- Joins a winch drum's barrel to the gearbox inside it, and carries the drum's outer bearing.
- Datum: the drum's middle plane, z along its axis.
- Barrel: steel, 219 mm bore, ending at z = 92; it is never taken off the hub.
- Gearbox: flat end at z = 48 with twelve M12 threads on a 180 mm circle. The screws go in from the barrel's open end.
- Bearing: 50 × 90 × 28, from z = 64 to 92. Its outer ring turns with the drum; its inner ring sits on a fixed journal.
- A fixed plate stands at z = 100.
- A limit-switch shaft, 10 mm in diameter with a tang 5.92 mm thick, reaches in to z = 54 and must be driven.
- Torque up to 10 kN m, rope pull up to 61 kN, nearly all on this bearing when the rope is at this end.
- Six a year.

Gearbox, barrel and bearing share one axis, so the hub is a single turned piece. It is weldable S355, from a sawn blank.

A 20 mm disc fits the barrel with 0.1 mm to spare and lies on the gearbox's end. Torque passes by friction. Twelve class 12.9 screws at about 70 kN each grip with 12 × 70 × 0.15 × 0.09 m = 11 kN m, above the 10 needed. Their heads have room between barrel and collar.

The collar is 114 mm outside, so 12 mm of wall surrounds the bearing. At 61 kN the seat sees 61,000 / (90 × 28) = 24 MPa. The bore is 0.03 mm under 90, because a turning outer ring would creep in a loose one. It is ground after welding to the barrel, which would distort a finished seat. The collar ends at z = 94, 6 mm short of the fixed plate.

A slot 6 mm wide and 6 mm deep in the floor drives the switch's tang.

The part in OpenSCAD (millimetres):

```openscad
// Drum hub.

$fn = 96;

BARREL_BORE = 219;
HUB_Z = 48;
HUB_PCD = 180;
HUB_SCREWS = 12;
BEARING_22210 = [50, 90, 28];
SEAT_GRIP = 0.03;  // N7 seats, as the outer rings turn
CLEAR_12 = 13.5;

BEARING_Z = 64;
HUB_FLOOR = 59;
TANG_SLOT = [22, 6, 6];

eps = 0.01;

// A round piece from its half section (radius, z).
module turned(profile) {
    rotate_extrude($fn = 360)
        polygon(profile);
}

module slot_overall(length, width) {
    hull()
        for (side = [-1, 1])
            translate([side * (length - width) / 2, 0])
                circle(d = width);
}

module hub_blank() {
    seat = (BEARING_22210[1] - SEAT_GRIP) / 2;
    rim = (BARREL_BORE - 0.1) / 2;
    top = BEARING_Z + BEARING_22210[2] + 2;

    turned([
        [0, HUB_Z], [rim - 1, HUB_Z], [rim, HUB_Z + 1],
        [rim, HUB_Z + 19], [rim - 1, HUB_Z + 20], [57, HUB_Z + 20],
        [57, top - 1], [56, top],
        [seat + 1, top], [seat, top - 1], [seat, BEARING_Z],
        [40, BEARING_Z], [40, HUB_FLOOR], [0, HUB_FLOOR]
    ]);
}

module drum_hub() {
    length = TANG_SLOT[0];
    width = TANG_SLOT[1];
    depth = TANG_SLOT[2];

    difference() {
        hub_blank();

        // drives the limit switch
        translate([0, 0, HUB_FLOOR - depth])
            linear_extrude(depth + eps)
                slot_overall(length, width);

        for (k = [0 : HUB_SCREWS - 1])
            rotate([0, 0, 360 * k / HUB_SCREWS])
                translate([HUB_PCD / 2, 0, HUB_Z - eps])
                    cylinder(d = CLEAR_12, h = 20 + 2 * eps);
    }
}

drum_hub();
```
